- Side wall and roller track of a vacuum valve actuator, joining its bonnet to its air cylinder. 300 a year.
- Datum: bonnet's back face, the plate's inner face and the track's centre line; x back, y outward, z up.
- Bonnet, 70 high: M8 threads at y 25.5, z ±27.5; an 8 mm dowel between them, standing out 10 mm.
- Cylinder: shoulder at x 178; M6 threads at x 154 and 170, z ±25.
- Three 32 mm rollers: rims reach y 12.4, their plastic shoes y 13.9. When shut they press down with 6.3 kN at x 11, and up with 1.5 kN at x 52 and 3.0 kN at x 85. They run back 60 to 76 mm.
- Covers above and below: 1 mm sheet, M3 screws at x 35 and 135, y 4.5, heads 1.7 high; all within the bonnet's height.
- Greased, clean room air to 60 °C; one million cycles.

The rollers set the material. At the front one the pressure is 0.418 √(6,300 × 206,000/(16 × 12.4)) ≈ 1,070 MPa, far too much for soft steel. 440C can be induction hardened along the track and needs no plating, which rollers would wear off. The plate is milled from flat bar, and the track is ground after hardening.

The track is 32.04 mm wide: enough for a roller to turn against one flank, with little lost movement. Its 14 mm depth leaves the shoes 0.1 mm from the floor. The plate is 18 mm thick, so 4 mm remains behind the track.

Bending stress peaks just behind the 18 mm foot: 3.0 × 67 + 1.5 × 34 = 252 N m, or about 21 MPa over the 70 mm height.

The foot turns outward, since the mechanism fills the inside. Its dowel hole is the reference for grinding, so the track lands true to the bonnet. Rebates 3 mm deep sink the covers and their screw heads.

CAD program (FreeCAD, mm):

```python
"""Side plate. The origin is the brief's, but x runs forward here: the brief's x 178 is x -178."""

import FreeCAD as App
import Part
from FreeCAD import Vector

HEIGHT = 70
G18 = 9.73  # 1/8 pipe thread; this plate has none
PITCH = {2: 0.4, 3: 0.5, 4: 0.7, 5: 0.8, 6: 1, 8: 1.25, 10: 1, G18: 0.907}
CORE = {2: 1.6, 3: 2.5, 4: 3.3, 5: 4.2, 6: 5, 8: 6.8, 10: 9, G18: 8.8}
CLEAR = {3: 3.4, 4: 4.5, 5: 5.5, 6: 6.6, 8: 9}
RUN_OUT = 1.6  # pitches drilled beyond a thread
PLATE_L, PLATE_T, FOOT_T, FOOT_OUT = 178, 18, 18, 15
PLATE_C, PLATE_C_END = 0.6, -30
FOOT_Y, BOLT_Z = PLATE_T + FOOT_OUT / 2, 27.5
DOWEL_D, DOWEL_L, SLIP = 8, 20, 0.02  # a dowel locates each foot on the bonnet
SIDE_SCREWS = [(x, z) for x in (-170, -154) for z in (-25, 25)]
SIDE_SINK_D, SIDE_SINK, SIDE_RIM_D = 12, 6.5, 12.8
TRACK_W, TRACK_DEPTH, TRACK_R = 32.04, 14, 0.5
REBATE_W = 9
REBATE_DEPTH = 3
COVER_XS, COVER_Y = (-135, -35), 4.5
INNER_Z = HEIGHT / 2 - REBATE_DEPTH
SMALL_TAP = 7
X, Y, Z = Vector(1, 0, 0), Vector(0, 1, 0), Vector(0, 0, 1)


def tapped(size, depth, point, way):
    thread = Part.makeCylinder(size / 2, depth, point, way)
    core = Part.makeCylinder(CORE[size] / 2, depth + RUN_OUT * PITCH[size], point, way)
    return thread.fuse(core)


plate = Part.makeBox(PLATE_L, PLATE_T, HEIGHT, Vector(-PLATE_L, 0, -HEIGHT / 2))
foot = Part.makeBox(FOOT_T, FOOT_OUT, HEIGHT, Vector(-FOOT_T, PLATE_T, -HEIGHT / 2))
plate = plate.fuse(foot).removeSplitter()

track = Part.makeBox(PLATE_L, TRACK_DEPTH, TRACK_W, Vector(-PLATE_L, 0, -TRACK_W / 2))
corners = [e for e in track.Edges
           if e.BoundBox.XLength > PLATE_L / 2 and e.CenterOfMass.y > TRACK_DEPTH / 2]
plate = plate.cut(track.makeFillet(TRACK_R, corners))

for z in (INNER_Z, -HEIGHT / 2):
    plate = plate.cut(Part.makeBox(PLATE_L, REBATE_W, REBATE_DEPTH, Vector(-PLATE_L, 0, z)))

for x, z in SIDE_SCREWS:
    point = Vector(x, PLATE_T, z)
    plate = plate.cut(Part.makeCylinder(SIDE_SINK_D / 2, SIDE_SINK, point, -Y))
    plate = plate.cut(Part.makeCone(SIDE_RIM_D / 2, 0, SIDE_RIM_D / 2, point, -Y))
    plate = plate.cut(Part.makeCylinder(CLEAR[6] / 2, PLATE_T, point, -Y))

# the chamfers stop short of the foot
for z in (HEIGHT / 2, -HEIGHT / 2):
    profile = Part.makePolygon([
        Vector(PLATE_C_END, PLATE_T + PLATE_C, z),
        Vector(PLATE_C_END, PLATE_T, z + PLATE_C),
        Vector(PLATE_C_END, PLATE_T - PLATE_C, z),
        Vector(PLATE_C_END, PLATE_T, z - PLATE_C),
        Vector(PLATE_C_END, PLATE_T + PLATE_C, z),
    ])
    plate = plate.cut(Part.Face(profile).extrude(X * -PLATE_L))

plate = plate.cut(
    Part.makeCylinder((DOWEL_D + SLIP) / 2, DOWEL_L / 2 + 2, Vector(0, FOOT_Y, 0), -X))
for s in (-1, 1):
    plate = plate.cut(
        Part.makeCylinder(CLEAR[8] / 2, FOOT_T, Vector(0, FOOT_Y, s * BOLT_Z), -X))

for x in COVER_XS:
    for s in (-1, 1):
        plate = plate.cut(tapped(3, SMALL_TAP, Vector(x, COVER_Y, s * INNER_Z), Z * -s))

result = plate
Part.show(result)
```
